Where two links of a robot arm turn against each other there is a 2 mm seam. A foam ring in it keeps dust out, but foam would wear if it rubbed on the housing. Design the running face between them.

- Fixed side: a flat aluminium face, from 193 to 200 in diameter.
- Turning side: a 190 mm hub, with a 196 mm collar behind the foam.
- The foam ring is 1.5 thick when free and seals well when pressed to 1 mm. It should turn together with this part.
- Up to 120° a second, back and forth, two shifts a day.
- No grease: it would collect the dust.
- Nothing may stand out beyond the collar.
- Two seams per robot, so 400 pieces a year.

The part needs to slide dry, so I take acetal, which has low friction on aluminium without grease. The rubbing speed is small: 2.1 rad/s x 97 mm = 0.2 m/s, under no more than the foam's push.

Thickness follows from the seam. Two millimetres less 1 mm for the pressed foam leaves 1 mm, a stock sheet thickness, so the ring is die cut flat with no machining.

The bore is 190.4 mm, which gives 0.2 mm all round the hub. The ring can settle flat on the housing but can't wander off its track. The outside is 195 mm, 1 mm less than the collar. A ring of 196 mm is level with the collar only while it sits central. Pushed over by its 0.2 mm of play, it stands out 0.2 mm on one side, and nothing may. At 195 mm, pushed right over, the ring ends 98 - 97.5 - 0.2 = 0.3 mm inside the collar. It runs on the housing's face from 193 mm outward, a track 1 mm wide, and the foam grips its other side and takes it round.

CAD program (build123d, mm):

```python
"""Large slide ring. Runs on the housing's face and closes the gap between two links."""

import math
from collections import namedtuple
from types import SimpleNamespace
from build123d import *

Bolts = namedtuple("Bolts", "circle count size length first")
CapBolts = namedtuple("CapBolts", "circle angles size length")
Grooves = namedtuple("Grooves", "count first pitch width bar")  # on each side of a cap's middle rib; bar: the plain strip across them
Plug = namedtuple("Plug", "name pitch height length crimp", defaults=[0])
MINI_FIT, POWERPOLE = Plug("Mini-Fit Sr", 10, 6, 37.5, 20), Plug("Powerpole 45", 7.9, 4, 46)  # 50 and 45 A a contact
XT30, MR30 = Plug("XT30", 5, 2.6, 21), Plug("MR30", 3.5, 2.6, 21)  # 15 A a contact, 30 at the peak
PH = Plug("PH", 2, 2.8, 10)
GH = Plug("GH", 1.25, 2, 7)
CORE_D = {6: 4.5, 2.5: 3, 1.5: 2.5}  # fine-stranded FEP cores for torsion: mm2, diameter
Harness = namedtuple("Harness", "tube_plug branch_plug core signal_plug signal hole plug_at signal_at lead_out rise")
TRUNK = Harness(POWERPOLE, MINI_FIT, CORE_D[6], PH, 3.5, 21, (38, 12, 280), 31, (16, 4), (25, 24))
WRIST_LINE = Harness(XT30, XT30, CORE_D[1.5], GH, 2.5, 13, (20, 11.5, 290), 26, (10, 4), (15, 21))
LARGE = SimpleNamespace(  # J1 and J2
    name="Large", barrel=200, centre=124, rear=228, top=252, slant=7, gap=4, blend=14,
    cap_bolts=CapBolts(182, (30, 120, 240, 330), 4, 16), cap_post=4, cap_well=10, grooves=Grooves(5, 6, 7.5, 4, 36), label=(26, 92),
    bore=188, skirt=192, web=12, web_bore=156, dowel=5,
    gear_z=6, gear_d=190, ring_l=38, gear_l=62, spline_d=160, flex_d=110, wave_l=22,  # size 45 hat-type strain wave unit
    out=Bolts(180, 18, 6, 60, 10), spline=Bolts(140, 12, 8, 40, 15), mount=Bolts(172, 12, 6, 25, 15),
    spigot=150, plate_d=186, plate_t=12, case_d=124, case_flange=8,
    stator_d=115, stator_bore=79, stack=50, winding=8,
    leads=6, lead_d=CORE_D[6], lead_angle=180, lead_fan=10.5, brake_angle=45, notch=None,  # two leads a phase
    power_d=150, motor_plug=MINI_FIT, in_tube=TRUNK, in_branch=TRUNK,
    plug_angles={"branch": 345, "branch signal": 15, "tube signal": 35, "brake": 45, "tube": 255},
)
MEDIUM = SimpleNamespace(  # J3
    name="Elbow", barrel=158, centre=90, rear=171, top=186, slant=0, gap=2, blend=10,
    cap_bolts=CapBolts(142, (45, 135, 225, 315), 4, 16), cap_post=4, cap_well=8, grooves=Grooves(4, 9, 10.5, 5.5, 40), label=(32, 104),
    bore=148, skirt=151, web=9, web_bore=114, dowel=5,
    gear_z=5, gear_d=142, ring_l=24, gear_l=42, spline_d=110, flex_d=78, wave_l=16,  # size 32 hat-type strain wave unit
    out=Bolts(132, 12, 5, 40, 15), spline=Bolts(100, 16, 5, 30, 11.25), mount=Bolts(130, 8, 6, 20, 22.5),
    spigot=116, plate_d=144, plate_t=9, case_d=91, case_flange=6,
    stator_d=85, stator_bore=61, stack=26, winding=6,
    leads=3, lead_d=CORE_D[2.5], lead_angle=90, lead_fan=12, brake_angle=105, notch=(36, 66),
    power_d=120, motor_plug=MINI_FIT, in_tube=WRIST_LINE, in_branch=TRUNK,
    plug_angles={"branch": 337, "branch signal": 10, "tube signal": 172, "brake": 120, "tube": 215},
)
SMALL = SimpleNamespace(  # J4, J5 and J6
    name="Wrist", barrel=102, centre=61, rear=138, top=149, slant=0, gap=2, blend=8,
    cap_bolts=CapBolts(88, (60, 180, 300), 3, 12), cap_post=3, cap_well=6.8, grooves=Grooves(3, 6, 12, 5.5, 10), label=None,
    bore=93, skirt=96, web=6, web_bore=71, dowel=4,
    gear_z=3, gear_d=90, ring_l=16, gear_l=29, spline_d=70, flex_d=48, wave_l=12,  # size 20 hat-type strain wave unit
    out=Bolts(84, 12, 3, 25, 15), spline=Bolts(62, 16, 3, 20, 11.25), mount=Bolts(81, 6, 4, 16, 30),
    spigot=77, plate_d=90, plate_t=8, case_d=56, case_flange=4,
    stator_d=52, stator_bore=38, stack=26, winding=4,
    leads=3, lead_d=CORE_D[1.5], lead_angle=120, lead_fan=19, brake_angle=101, notch=(30, 44),
    power_d=78, motor_plug=MR30, in_tube=WRIST_LINE, in_branch=WRIST_LINE,
    plug_angles={"branch": 333, "branch signal": 0, "tube signal": 28, "brake": 88, "tube": 205},
)
ARM_SET = SimpleNamespace(
    name="Arm", shaft=45, shaft_bore=34, flat=1.5, bearing_d=58, bearing_ring=49, retainer=Bolts(66, 3, 3, 8, 0), retainer_d=75, rear_wall=12,
    tube=32, tube_bore=26, guide=30, guide_ring=32.4, guide_d=37, v_ring=(4, 4.7, 6),
    brake_d=106, brake_l=20, brake_pilot=60, disc_d=68, brake_bolts=Bolts(76, 3, 4, 25, 0),
    ring_l=5, ring_d=43, ring_screw=3, dome_d=70, logic_d=112, logic_hole=46, posts=Bolts(96, 3, 3, 6, 60), post_l=12,
    plug_angles={"link": 254, "encoder": 280},
)
WRIST_SET = SimpleNamespace(
    name="Wrist", shaft=25, shaft_bore=18, flat=0.6, bearing_d=37, bearing_ring=28.5, retainer=Bolts(43, 3, 3, 8, 0), retainer_d=51.5, rear_wall=11,
    tube=16, tube_bore=WRIST_LINE.hole, guide=15, guide_ring=17, guide_d=21, v_ring=(3, 3.4, 4.5),
    brake_d=66, brake_l=14, brake_pilot=38, disc_d=41, brake_bolts=Bolts(47, 3, 3, 16, 0),
    ring_l=4, ring_d=28, ring_screw=2, dome_d=47, logic_d=72, logic_hole=31, posts=Bolts(58, 3, 3, 6, 60), post_l=10,
    plug_angles={"link": 207, "encoder": 270},
)
BEARING_W = 7
PILOT_L = 2
STEP_L = 3
GUIDE_W = 4
RING_GAP = 1
READ_GAP = 0.6
READER_FLANGE, BOARD_T, BOARD_SPACE = 2, 1.6, 8
HEAT_Z = 207
HEAT_T = 6
PAD_T = 0.5
SLIDE_T = 1
for s, kit in ((LARGE, ARM_SET), (MEDIUM, ARM_SET), (SMALL, WRIST_SET)):
    s.kit = kit
    s.plate_z = s.gear_z + s.gear_l
    s.web_z = s.plate_z + s.plate_t
    s.case_z = s.web_z + STEP_L
    s.front_z = s.case_z - PILOT_L - BEARING_W  # front rotor bearing
    s.stack_z = s.case_z + 1 + s.winding
    s.wall_z = s.stack_z + s.stack + s.winding + 4  # rear rotor bearing
    s.brake_z = s.wall_z + kit.rear_wall
    s.reader_z = s.brake_z + kit.brake_l
    s.ring_z = s.reader_z + RING_GAP  # the encoder's motor ring
    s.guide_z = s.ring_z + kit.ring_l + READ_GAP + 1
    s.tube_end = s.guide_z + GUIDE_W + READ_GAP + kit.ring_l
    s.logic_z = s.reader_z + READER_FLANGE + kit.post_l
    s.power_z = HEAT_Z + HEAT_T + PAD_T if s is LARGE else s.logic_z + BOARD_T + BOARD_SPACE
    s.wave_z = s.plate_z - 1 - s.wave_l
    s.dowel_angle = s.mount.first + 2.5 * 360 / s.mount.count
Branch = namedtuple("Branch", "d length room socket depth screws band ledge", defaults=[8])
SHOULDER_BRANCH = Branch(196, 112, 184, LARGE.spigot, 12, None, 0)


class Round(float):
    """A corner's radius; a plain number in its place is a chamfer."""


def outline(corners, plane=Plane.XY):
    """A sketch through corners (x, y) or (x, y, chamfer or Round)."""
    ends = []
    for before, corner, after in zip([corners[-1], *corners], corners, [*corners[1:], corners[0]]):
        at, size = Vector(corner[:2]), corner[2] if len(corner) > 2 else 0
        back, on = (Vector(before[:2]) - at).normalized(), (Vector(after[:2]) - at).normalized()
        half = math.acos(back.dot(on)) / 2
        is_round = isinstance(size, Round)
        leg = size / math.tan(half) if is_round else size
        crown = at + (back + on).normalized() * (size / math.sin(half) - size) if is_round else None
        ends.append((at + back * leg, crown, at + on * leg))
    with BuildSketch(plane) as sketch:
        with BuildLine():
            for (start, crown, end), following in zip(ends, [*ends[1:], ends[0]]):
                if crown is not None:
                    ThreePointArc(start, crown, end)
                elif (end - start).length > 1e-6:
                    Line(start, end)
                if (following[0] - end).length > 1e-6:
                    Line(end, following[0])
        make_face()
    return sketch.sketch


def section(*corners):
    """The half section of a turned piece, by (diameter, z) corners."""
    return outline([(c[0] / 2, *c[1:]) for c in corners], Plane.XZ)


def ring(inside, outside, z0, z1):
    return section((inside, z0), (outside, z0), (outside, z1), (inside, z1))


def seam_d(s):
    return min(s.barrel - 2, SHOULDER_BRANCH.d)


s = LARGE
inside = s.gear_d + 0.4
outside = seam_d(s) - 1  # stays inside the collar when its play lets it sit to one side
length = SLIDE_T

with BuildPart() as part:
    revolve(ring(inside, outside, 0, length), Axis.Z)

result = part.part
```
